On a rover with two rocking side frames, a see-saw across the body makes the frames turn opposite ways. Design the see-saw's beam; one goes on each of 50 rovers a year.

Origin at its pivot, heights upward:
- Pivot: a turned hub with a 16 mm seat, 5 mm long, is pressed in.
- Rods: an M4 screw takes a ball end at 145.5 mm each side, 62 mm up.
- Rod load: up to 100 N at each end, both up or both down.
- Stops: fixed screw heads, 8.5 mm across, 65 mm each side and 20 mm up. The beam must meet them at just under 7° of swing.
- Obstacles: deck rails 30 mm up, out to 82 mm each side; the deck's edge at 91.5 mm, 50 mm up.
- It works outdoors, in spray.

The rods attach high and outside, while the rails block the straight way. So the beam runs level under the rails, turns up beyond the deck's edge, and steps out to the rod holes. All of that lies in one plane, which makes it a laser-cut plate: 5 mm 5052-H32, anodised.

The band is 16 mm wide. Its upper edge, 8 mm above the pivot, meets the stop heads at 6.7°.

Bending grows toward the pivot, so the lower edge deepens from 8 mm at 85 mm out to nearly 18 mm at the middle. At 85 mm the stress is 100 × 60.5 / 213 = 28 MPa, and it stays near that all the way in. The yield is many times higher.

A 28 mm round keeps 6 mm of metal above the hub's seat. A laser edge is too rough and tapered for a press fit, so that hole is cut small, then drilled and reamed to 16 mm.

The part in CadQuery (millimetres):

```python
"""Differential bar, drawn lying flat: x runs across the rover, y is upright, and z goes through the plate."""

import math

import cadquery as cq

CLEAR = {2: 2.2, 2.2: 2.7, 2.5: 2.7, 3: 3.4, 4: 4.5, 5: 5.5}
CELL = 20
PIVOT_Z = 155
ROCKER_FACE = 161
ROCKER_T = 5
BAR_Z = PIVOT_Z - CELL / 2
BAR_T = 5
BAR_W = 16
BAR_SEAT_D = 16
BAR_BELLY, BAR_BELLY_Y = 18, 85  # the bar deepens toward its pivot
ROD_LENGTH = 52
BALL_W = 7
ROD_SPACER = 7
ROD_Y = ROCKER_FACE - ROCKER_T - ROD_SPACER - BALL_W / 2
BAR_PATH = [(0, 0), (98, 0), (114, 50), (133, 54), (ROD_Y, PIVOT_Z + ROD_LENGTH - BAR_Z)]


def rounded_path(points, radius):
    """An open polyline with every inner corner rounded."""
    corners = [cq.Vector(*p) for p in points]
    path = cq.Workplane("XY").moveTo(*points[0])
    for before, corner, after in zip(corners, corners[1:], corners[2:]):
        back = (before - corner).normalized()
        ahead = (after - corner).normalized()
        setback = radius / math.tan(back.getAngle(ahead) / 2)
        start, end = corner + back * setback, corner + ahead * setback
        path = path.lineTo(start.x, start.y).tangentArcPoint((end.x, end.y), relative=False)
    return path.lineTo(*points[-1])


def make_differential_bar():
    path = [(-y, z) for y, z in BAR_PATH[:0:-1]] + BAR_PATH[1:]
    bar = rounded_path(path, BAR_W * 0.75).offset2D(BAR_W / 2).extrude(BAR_T)
    hub = cq.Workplane("XY").circle(BAR_SEAT_D / 2 + 6).extrude(BAR_T)
    belly = (
        cq.Workplane("XY")
        .polyline([
            (-BAR_BELLY_Y, 0),
            (-BAR_BELLY_Y, -BAR_W / 2),
            (0, -BAR_BELLY),
            (BAR_BELLY_Y, -BAR_W / 2),
            (BAR_BELLY_Y, 0),
        ])
        .close()
        .extrude(BAR_T)
        .edges("|Z")
        .edges("<Y")
        .fillet(40)
    )
    return (
        bar.union(belly)
        .union(hub)
        .faces(">Z")
        .workplane(origin=(0, 0, BAR_T))
        .hole(BAR_SEAT_D)
        .faces(">Z")
        .workplane(origin=(0, 0, BAR_T))
        .pushPoints([(side * BAR_PATH[-1][0], BAR_PATH[-1][1]) for side in (-1, 1)])
        .hole(CLEAR[4])
    )


result = make_differential_bar()
```
